Twelve equal plates, stacked in each of a breaker's three poles, draw in the arc, split it and cool it. At 4,000 breakers a year that makes 144,000 plates.

Sizes are from the pole's centre line; y points to the line end, z from the case's back to its front.
- Two insulating side sheets, 0.8 thick, stand 14.8 apart. Each has slots 8.1 x 1.3 centred on y 41.5, at a pitch of 2.6; the plates must hold the sheets together.
- Chamber: 17.3 wide at the lowest plate, z 17.
- Fibre walls: y 31.6 in front of the stack, y 51.4 behind it.
- Moving contact: 5 wide, on an arm 3 wide that comes from the low-y side. It swings up through the stack and reaches y 44.1.
- Rubber buffer: 7 across, at y 36, reaches down among the top two plates.

Faults are up to 65 kA at 480 V.

The plates must attract the arc, so they are steel: DC01, 1.2 thick, zinc plated. At the given pitch this leaves gaps of 1.4, in which the arc burns as a row of short arcs.

Each plate is 14.8 x 19. A notch opens toward the arm and is 8.4 wide, which clears the contact by 1.7 and the buffer by 0.7 on each side. It runs parallel for 12 mm and then narrows to a rounded point 15.6 deep. The contact passes with about 1.3 to spare there, and the arc is drawn on into the narrow end. Behind the point 3.4 of steel remain.

A tab 8 long on each side passes through the side sheet's slot, and its end is staked over. The plates so tie the chute together without screws or glue. Staked, they measure 17.0 across and still fit the 17.3 chamber.

All plates are alike, so one blanking tool serves the 144,000 a year.

The model, in build123d:

```python
"""Arc plate, drawn with its tabs staked. Origin on its underside, in the middle of its notched edge, which stands at y 32 in the pole."""

from math import acos, sin, tan
from build123d import *

T_THIN = 1.2
PLATE_W, PLATE_Y, PLATE_NOTCH, PLATE_TAB = 14.8, (32, 51), (8.4, 13), 8
PLATE_STAKE = (1.6, 0.3)
CHEEK_T = 0.8
CUT = Mode.SUBTRACT


def outline(corners, mode=Mode.ADD):
    """A polygon; a third number rounds that corner."""
    if sum(a[0] * b[1] - a[1] * b[0] for a, b in zip(corners, corners[1:] + corners[:1])) < 0:
        corners = corners[::-1]
    points, ends, edges = [Vector(c[0], c[1]) for c in corners], [], []
    for k, (corner, p) in enumerate(zip(corners, points)):
        radius = corner[2] if len(corner) > 2 else 0
        if not radius:
            ends.append((p, p))
            continue
        a, b = (points[k - 1] - p).normalized(), (points[(k + 1) % len(points)] - p).normalized()
        half = acos(a.dot(b)) / 2
        ends.append((p + a * radius / tan(half), p + b * radius / tan(half)))
        edges.append(Edge.make_three_point_arc(ends[-1][0], p + (a + b).normalized() * (radius / sin(half) - radius), ends[-1][1]))
    edges += [Edge.make_line(ends[k - 1][1], e[0]) for k, e in enumerate(ends) if (ends[k - 1][1] - e[0]).length > 1e-6]
    face = Face(Wire.combine(edges)[0])
    add(face if face.normal_at().Z > 0 else -face, mode=mode)


def rect(u0, u1, v0, v1, radius=0, mode=Mode.ADD):
    outline([(u0, v0, radius), (u1, v0, radius), (u1, v1, radius), (u0, v1, radius)], mode)


def band(width, v0, v1, radius=0, mode=Mode.ADD, at=(0,)):
    """Rectangles of one width, centred on each u in at."""
    for u in at:
        rect(u - width / 2, u + width / 2, v0, v1, radius, mode)


staked = True

length, (notch_w, notch_l), (spread, height) = PLATE_Y[1] - PLATE_Y[0], PLATE_NOTCH, PLATE_STAKE
y0, y1, outside = (length - PLATE_TAB) / 2, (length + PLATE_TAB) / 2, PLATE_W / 2 + CHEEK_T
with BuildPart() as plate:
    with BuildSketch():
        band(PLATE_W, 0, length, 0.6)
        band(2 * outside, y0, y1)
        # The tabs' ends are spread over the cheeks
        more, proud = (spread / 2, height) if staked else (0, height * (1 + spread / PLATE_TAB))
        for way in (-1, 1):
            rect(way * outside, way * (outside + proud), y0 - more, y1 + more)
        outline([(-notch_w / 2, -1), (notch_w / 2, -1), (notch_w / 2, notch_l - 1), (0, notch_l + 3, 1), (-notch_w / 2, notch_l - 1)], CUT)
    extrude(amount=T_THIN)

result = plate.part
```
